Please design the shell that carries the works of a small servo. The datum is the shaft axis at the gear cover's seam; heights toward the cover are positive, and x points to the flat side. The end cap's seam is at -12.7; the body spans x = -10 to 20, y = ±10.

- Motor: 12 x 10 mm can, flats toward ±y, axis x = 12.6, face at -1.9, 4 mm nose.
- Potentiometer: 9 mm across, on the axis, face at -1.2, 1.4 mm shaft, 1.2 mm peg at x = -3.
- Gear pin: 1.2 mm, x = 7.2, from -1.4 to 9.6, its upper end held in the gear cover, 20 N sideways on its lower end. Gears start at 0.2 on the pin and 1.5 on the shaft.
- Screws: four of 1.4 mm, at x = -5.8 and 17.9, y = ±5.85.
- Lead: 2.2 mm, in the cap's open notch at x = 3.2, -y side, centre at -15.
- Cap and gear cover: open inside at their seams over x = -6.6 to 18.8, y = ±6.6; lips locate one shell in the next.

Blocks with 6.4 mm sockets hold it at height -8.7, at (-10, -5), (20, 5) and (15, ±10), against 0.43 N m. Classroom use; 80,000 a year.

Motor, potentiometer and pin must line up for the gears, so one 1.2 mm deck across this shell carries all three. Their centre distances then come from one mould.

The motor's nose sits in a 4.04 mm hole and its flats lie between two ribs. Four ribs, bored 0.06 mm tight, hold the potentiometer, and its peg fixes its angle. The pin is pressed 1.5 mm deep into a blind hole. Less the lead-in, 20 N on 1.2 x 1.2 mm is 14 MPa, which ABS bears. Small bosses round pin and shaft set the gears' heights.

Each side has a hollow square stud for the blocks: a full 8 mm one on the flat face, and 4.5 mm ones on the three others. Four slides form them. Those three sides are recessed between ribs, which keeps the wall near 1.1 mm, and a pedestal backs each short stud. A solid pedestal makes with the wall a lump 3.4 mm thick, three times the wall, which sinks and may leave voids at the stud's root. So the stud's 4 mm hollow runs on 2.3 mm through the pedestal, down to the wall; about 1.7 mm stands round it, and 2.1 mm where a rib joins the pedestal. A tongue closes the cap's notch over the lead.

The model, in build123d:

```python
"""Servo middle shell. The shell with the four studs; its deck carries motor, potentiometer and gear pin.
Here z = 0 lies 3.7 below the gear cover's seam, so every z is 3.7 more than the brief's height."""

import functools
import math
from build123d import *

PITCH = 10
HALF = PITCH / 2
CUBE = 2 * PITCH
EDGE = 0.5                      # radius on all outer edges
DRAFT = 0.55
SOCKET, LEAD_IN = 6.4, 0.3
GRIP = 0.05                     # a stud is this much larger than its socket
STUD = SOCKET + GRIP
STUD_LONG, STUD_SHORT, STUD_HOLLOW = 8, 4.5, 4
LAND = 2.8                      # the root of a stud is straight for this length
STUD_NOSE, NOSE = 0.8, 6
BODY_X, BODY_Z = (-PITCH, CUBE), (-16, 14)
CAP_SEAM, GEAR_SEAM = -9, 3.7
SHELL, RECESS, CASE_RIB, CORNER_WEB = 1.2, 2.3, 1.2, 0.8
RIM = 1.1
STUD_Z, PEDESTAL = -HALF, 7.2
ROOM_X, ROOM_Y = (-6.6, 18.8), 6.6
CASE_SCREWS = [(x, y) for x in (-5.8, 17.9) for y in (-5.85, 5.85)]
COLUMN = 3.5
HEAD_BOSS = 5
SMALL_CLEAR = 1.6
LIP, LIP_HIGH, LIP_PLAY = 0.95, 1.0, 0.05               # locates one shell in the next
CLOSE_RUN = 0.15
END_PLAY = 0.1
LEAD, LEAD_X, LEAD_Z = 2.2, 3.2, -11.3                  # the lead, and where it leaves the cap
PINCH = 0.2                                             # a notch is this much narrower than its lead, and takes a pull on it
MOTOR_X, MOTOR_FACE = 12.6, 1.8
MOTOR_FLAT = 10
MOTOR_BUSH = 4
HEAD_BOSS_TOP = -13.6
POT_D = 9
POT_SEAT = 3
POT_SHAFT = 1.4
POT_PEG, POT_PEG_AT = 1.2, (-3, 0)                      # clocks the potentiometer in the deck
PIN_D = 1.2
PIN_Z = 2.3
PIN_BOSS = 3.8
STAGES = [(0.2, 9, 45), (0.2, 11, 61), (0.3, 9, 39), (0.3, 9, 39)]
PIN_X = round(STAGES[3][0] * (STAGES[3][1] + STAGES[3][2]) / 2, 1)
GEAR_Z = (3.9, 5.2, 6.7)
AXES = {"+x": (1, 0, 0), "-x": (-1, 0, 0), "+y": (0, 1, 0), "-y": (0, -1, 0), "+z": (0, 0, 1), "-z": (0, 0, -1)}
ON, UNDER = (Align.CENTER, Align.CENTER, Align.MIN), (Align.CENTER, Align.CENTER, Align.MAX)


def facing(at, way):
    """A place on a face: z points out of it."""
    return Plane(at, z_dir=AXES[way], x_dir=(1, 0, 0) if "z" in way else (0, 0, 1)).location


def slab(x, y, z):
    """A box between two values on each axis."""
    return Solid.make_box(*(abs(b - a) for a, b in (x, y, z)), Plane((min(x), min(y), min(z))))


def drafted(sketch, z0, z1, angle=DRAFT):
    """The sketch at height z0, drawn to z1 and narrowing on the way."""
    with BuildPart() as body:
        extrude(sketch.moved(Location((0, 0, z0))), amount=z1 - z0, dir=(0, 0, 1))
        sides = [f for f in body.faces() if abs(f.normal_at().Z) < 0.01]
        draft(sides, Plane.XY.offset(z0), math.copysign(angle, z1 - z0))
    return body.part


def discs(places, d):
    with BuildSketch() as sketch:
        with Locations(*places):
            Circle(d / 2)
    return sketch.sketch


def pads(places, long, wide, corner=0):
    with BuildSketch() as sketch:
        with Locations(*places):
            RectangleRounded(long, wide, corner) if corner else Rectangle(long, wide)
    return sketch.sketch


def posts(places, d, z0, z1):
    """Round posts or holes with draft, d across at z0."""
    one = drafted(discs([(0, 0)], d), z0, z1)
    return [one.moved(Location(at)) for at in places]


def pins(places, d, z0, z1):
    """Round pins or holes without draft."""
    return [Solid.make_cylinder(d / 2, abs(z1 - z0), Plane((x, y, min(z0, z1)))) for x, y in places]


def funnels(places, d, z, deep):
    """Lead-ins of 45 degrees on bores of diameter d whose mouths lie at z; they reach to z + deep."""
    return [Solid.make_cone(d / 2 + abs(deep), d / 2, abs(deep), Plane((x, y, z), z_dir=(0, 0, deep))) for x, y in places]


@functools.cache
def stud(long=STUD_LONG):
    """A hollow square stud on z = 0: a land and a drafted shank that grip, and a tapered nose."""
    nose = long - STUD_NOSE
    shank = STUD - 2 * (nose - LAND) * math.tan(math.radians(DRAFT))
    with BuildPart() as body:
        Box(STUD, STUD, LAND, align=ON)
        add(drafted(pads([(0, 0)], STUD, STUD), LAND, nose))
        add(drafted(pads([(0, 0)], shank, shank), nose, long, math.degrees(math.atan((shank - NOSE) / 2 / STUD_NOSE))))
        add(drafted(pads([(0, 0)], STUD_HOLLOW, STUD_HOLLOW), long, 0, 1), mode=Mode.SUBTRACT)
    return body.part


DECK_Z, ROOF_Z, CAP_FLOOR = GEAR_SEAM - SHELL, BODY_Z[1] - SHELL, BODY_Z[0] + SHELL
BODY_STUDS = [((BODY_X[0], -HALF, STUD_Z), "-x"), ((CUBE - HALF, PITCH, STUD_Z), "+y"), ((CUBE - HALF, -PITCH, STUD_Z), "-y")]


@functools.cache
def servo_body():
    """The three shells as one: a flat face, and three faces with a rim and crossing ribs."""
    inner, tip = PITCH - RECESS, PITCH - CORNER_WEB
    with BuildPart() as recesses:
        with BuildSketch(Plane.XY.offset(CAP_FLOOR)):
            Polygon((CUBE - RIM, inner), (CUBE - RIM, PITCH), (-tip, PITCH), (RECESS - tip, inner), align=None)
            mirror(about=Plane.XZ)
            Polygon((-PITCH, -tip), (-inner, RECESS - tip), (-inner, tip - RECESS), (-PITCH, tip), align=None)
            with Locations((0, 0), (PITCH, 0)):
                Rectangle(CASE_RIB, 2 * CUBE, mode=Mode.SUBTRACT)
            Rectangle(2 * CUBE, CASE_RIB, mode=Mode.SUBTRACT)
        extrude(amount=ROOF_Z - CAP_FLOOR)
        with Locations(*((0, 0, STUD_Z + side * (STUD_Z - CAP_SEAM - CASE_RIB / 2)) for side in (-1, 1))):
            Box(3 * CUBE, 3 * CUBE, CASE_RIB, mode=Mode.SUBTRACT)
        add(pins(CASE_SCREWS, HEAD_BOSS, CAP_FLOOR, HEAD_BOSS_TOP), mode=Mode.SUBTRACT)
    with BuildPart() as body:
        add(slab(BODY_X, (-PITCH, PITCH), BODY_Z))
        fillet(body.edges(), EDGE)
        add(recesses.solids(), mode=Mode.SUBTRACT)
    return body.part


def servo_slice(z0, z1):
    return servo_body() & slab((-CUBE, 2 * CUBE), (-CUBE, CUBE), (z0, z1))


def servo_room(column=COLUMN, motor_ribs=False):
    with BuildSketch() as room:
        with Locations((sum(ROOM_X) / 2, 0)):
            Rectangle(ROOM_X[1] - ROOM_X[0], 2 * ROOM_Y)
        with Locations(*CASE_SCREWS):
            Circle(column / 2, mode=Mode.SUBTRACT)
        if motor_ribs:
            with Locations(*((MOTOR_X, side * (MOTOR_FLAT / 2 + 1.06)) for side in (-1, 1))):
                Rectangle(SHELL, 2, mode=Mode.SUBTRACT)
    return room.sketch


def lip(x, y, z):
    with BuildPart() as bar:
        add(slab(x, y, (z, z + LIP_HIGH)))
        chamfer(bar.faces().sort_by(Axis.Z)[-1].edges(), LEAD_IN)
    return bar.part


edge = ROOM_Y - LIP_PLAY
with BuildPart() as middle:
    add(servo_slice(CAP_SEAM, GEAR_SEAM))
    add(drafted(servo_room(motor_ribs=True), CAP_SEAM, DECK_Z), mode=Mode.SUBTRACT)
    add(slab((PIN_X - 2, ROOM_X[1]), (-3.5, 3.5), (MOTOR_FACE, DECK_Z)))       # the motor's seat
    with Locations((0, 0, DECK_Z)):     # four ribs hold the potentiometer
        Box(SHELL, 2 * ROOM_Y, POT_SEAT, align=UNDER)
        Box(-2 * ROOM_X[0], SHELL, POT_SEAT, align=UNDER)
        Cylinder((POT_D - 0.06) / 2, POT_SEAT, align=UNDER, mode=Mode.SUBTRACT)
    for x, z in zip((PIN_X, 0), GEAR_Z):
        add(pins([(x, 0)], PIN_BOSS, GEAR_SEAM, z - END_PLAY))
    add([lip((0, MOTOR_X), (side * (edge - LIP), side * edge), GEAR_SEAM) for side in (-1, 1)])
    add(lip((ROOM_X[0] + LIP_PLAY, ROOM_X[0] + LIP_PLAY + LIP), (-3, 3), GEAR_SEAM))
    add(lip((ROOM_X[1] - LIP_PLAY - 2 * LIP, ROOM_X[1] - LIP_PLAY), (-3, 3), GEAR_SEAM))
    half = (LEAD - PINCH) / 2 - LIP_PLAY      # a tongue shuts the cap's notch over the lead
    add(slab((LEAD_X - half, LEAD_X + half), (RECESS - PITCH, -ROOM_Y), (LEAD_Z + LEAD / 2 - PINCH, CAP_SEAM)))
    for at, d, z, deep in (((MOTOR_X, 0), MOTOR_BUSH + 0.04, MOTOR_FACE, GEAR_SEAM), ((0, 0), POT_SHAFT + CLOSE_RUN, DECK_Z, GEAR_Z[1]),
                           (POT_PEG_AT, POT_PEG + 0.04, DECK_Z, GEAR_SEAM), ((PIN_X, 0), PIN_D - 0.011, GEAR_Z[0] - END_PLAY, PIN_Z)):
        add(pins([at], d, z, deep) + funnels([at], d, z, math.copysign(LEAD_IN, deep - z)), mode=Mode.SUBTRACT)
    for seam in (CAP_SEAM, GEAR_SEAM):
        add(posts(CASE_SCREWS, SMALL_CLEAR, seam, (CAP_SEAM + GEAR_SEAM) / 2), mode=Mode.SUBTRACT)
    hollow = drafted(pads([(0, 0)], STUD_HOLLOW, STUD_HOLLOW), STUD_SHORT, -RECESS, 1)      # a short stud's hollow runs on through its pedestal, down to the wall
    with Locations(*(facing(*place) for place in BODY_STUDS)):
        Box(PEDESTAL, PEDESTAL, RECESS, align=UNDER)
        add(hollow, mode=Mode.SUBTRACT)
        add(stud(STUD_SHORT))
    with Locations(facing((BODY_X[1], HALF, STUD_Z), "+x")):
        add(stud())

result = middle.part
```
